A crane arm's forearm is a steel tube, 40 wide, 25 deep and 2 mm thick. Your part closes its upper end and forms the elbow pivot.

The pivot axis runs across the 40 mm width, 18 mm beyond the tube's end. A 12 mm ground shaft goes through it. Spacer rings, 16 mm across, clamp against both side faces, which must be 40 mm apart. The tube has a weld seam inside, up to 1 mm high, in the middle of one wide wall; it may lie on either side at assembly. Inside corners are rounded to about 1 mm.

The joint to the tube must be permanent, and the pivot has to end up parallel to another one at the wrist, 410 mm away.

Loads: about 700 N on the shaft, and 62 N m from a sideways push at the wrist. Quantity: 3 a year.

S235 flat bar, milled to shape, welds to the tube without trouble, and three pieces a year don't pay for a casting pattern.

The body continues the tube's outline, 40 x 25 mm, and ends in a 12.5 mm radius about the pivot. That leaves 6.5 mm of steel round the 12 mm bore. The full 40 mm length of the bore resists the sideways push: 6 x 62 N m / (12 x 40²) gives about 19 MPa at its edges.

An 8 mm long plug enters the tube and holds the eye for welding. It measures 35.2 x 20.2 mm, which is 0.8 mm less than the tube's inside, with 3 mm corners that clear the tube's own. A shallow hollow, 1 mm deep, runs along both wide faces, so the seam fits whichever way round the tube lies. The plug's end is chamfered 1 mm.

It is only a loose locator. The bore is reamed in one jig with the wrist's after welding, and has a lead-in at both ends.

The model, in CadQuery:

```python
"""Elbow eye."""

import cadquery as cq

LINK_W = 40
LINK_WALL = 2
PLUG_L, PLUG_PLAY, PLUG_R, SEAM_R, SEAM_ROOM = 8, 0.8, 3, 9, 1  # an eye's plug clears the tube's tolerance, corners and seam
FOREARM_H = 25
FOREARM_EYE = 18
BEARING_ID = 12
LEAD = 0.4


def plug_section(height):
    """Only keeps an eye in place for the weld: a link's two pivots are reamed in one jig afterwards."""
    less = 2 * LINK_WALL + PLUG_PLAY
    seam = (height - less) / 2 + SEAM_R - SEAM_ROOM
    return (
        cq.Sketch()
        .rect(height - less, LINK_W - less)
        .vertices()
        .fillet(PLUG_R)
        .reset()
        .push([(-seam, 0), (seam, 0)])
        .circle(SEAM_R, mode="s")
        .reset()
    )


height = FOREARM_H
reach = FOREARM_EYE

plug = (
    cq.Workplane("YZ", origin=(reach, 0, 0))
    .placeSketch(plug_section(height))
    .extrude(PLUG_L)
    .faces(">X")
    .edges()
    .chamfer(1)
)

part = (
    cq.Workplane("XY")
    .moveTo(0, height / 2)
    .threePointArc((-height / 2, 0), (0, -height / 2))
    .lineTo(reach, -height / 2)
    .lineTo(reach, height / 2)
    .close()
    .extrude(LINK_W / 2, both=True)
    .union(plug)
)

# With a lead-in at its far end too.
for end in (">Z", "<Z"):
    part = part.faces(end).workplane(origin=(0, 0, 0)).cskHole(BEARING_ID, BEARING_ID + 2 * LEAD, 90)

result = part
```
